Under a robot vacuum cleaner, a battery bay 77 mm wide and 69 mm long has to be closed, flush with the underside. Measured from the bay's centre, the chassis has a recess 80.6 × 72.6 mm and 2 mm deep round the opening, its corners rounded to 3 mm. It widens into 9.4 mm round pockets 45.5 mm to the left and right, joined to it by an 8 mm wide channel, with a boss above each pocket, whose 2.3 mm hole suits a 2.9 mm thread-forming screw. The pack weighs 200 g and holds four cells side by side, their axes 9.4 and 28 mm to either side of the centre. Its underside must lie 4 mm above the chassis' underside. Setting the robot down hard loads the closure with about 20 N. The floor below is dusty and sometimes wet, and the pack is changed only every few years. 96,000 a year.

A pack changed every few years can sit behind screws, which also keep children out. The door is a 2 mm ABS plate that fills the recess with 0.2 mm of play all round.

A round ear at each side takes a 2.9 mm countersunk screw, so nothing stands below the robot's underside. The ears' necks are the weakest place. Each carries 10 N, 5.4 mm from the plate's edge, on a section 7.6 mm wide and 2 mm thick: 54 N·mm / 5.1 mm³ = 11 MPa, well within what ABS bears.

Four ribs, 2 mm high, 1.2 mm thick and 60 mm long, make up the height to the pack. They stand under the axes of the four cells, so each cell rests on its own rib, and they stiffen the plate along its length. They don't stiffen it across, over the 91 mm from screw to screw: there the pack's own 2 N make its middle sag 0.2 mm at first and about 0.4 mm over the years, as ABS creeps, and the 20 N of a hard set-down about 2 mm for a moment, which the 10 mm between underside and floor allow. The part has no undercut and leaves a plain two-plate mould.

The part in CadQuery (millimetres):

```python
"""Battery door, as it sits in the robot: the bay's centre is at x = 0, y = -60.5, the chassis' underside at z = 10, and the pack lies above."""

import cadquery as cq

SIDES = (1, -1)  # left, right
CLEAR = 3.2
FLOOR_Z0 = 10
BATTERY_X = 38.5
BATTERY_Y0 = -95
BATTERY_Y1 = -26
BATTERY_Y = (BATTERY_Y0 + BATTERY_Y1) / 2
DOOR_Z, DOOR_SCREWS = 12, [(s * 45.5, 0) for s in SIDES]  # screws from the bay's centre

THICKNESS = DOOR_Z - FLOOR_Z0

floor = cq.Workplane("XY", origin=(0, BATTERY_Y, FLOOR_Z0))

door = (
    floor.rect(2 * BATTERY_X + 2 * 1.6, BATTERY_Y1 - BATTERY_Y0 + 2 * 1.6)
    .extrude(THICKNESS)
    .edges("|Z")
    .fillet(2.8)
)
lugs = floor.pushPoints(DOOR_SCREWS).circle(9 / 2).extrude(THICKNESS)
bar = floor.rect(2 * DOOR_SCREWS[0][0], 2 * 3.8).extrude(THICKNESS)
ribs = (
    cq.Workplane("XY", origin=(0, BATTERY_Y, DOOR_Z))
    .pushPoints([(x, 0) for x in (-28, -9, 9, 28)])
    .rect(1.2, 60)
    .extrude(2)
)  # the pack lies on these ribs
door = door.union(lugs).union(bar).union(ribs)

# a straight hole with a lead-in chamfer at its mouth
door = (
    door.faces("<Z")
    .workplane(origin=(0, BATTERY_Y, FLOOR_Z0))
    .pushPoints(DOOR_SCREWS)
    .cskHole(CLEAR, CLEAR + 2 * 1.3, 90)
)

result = door
```
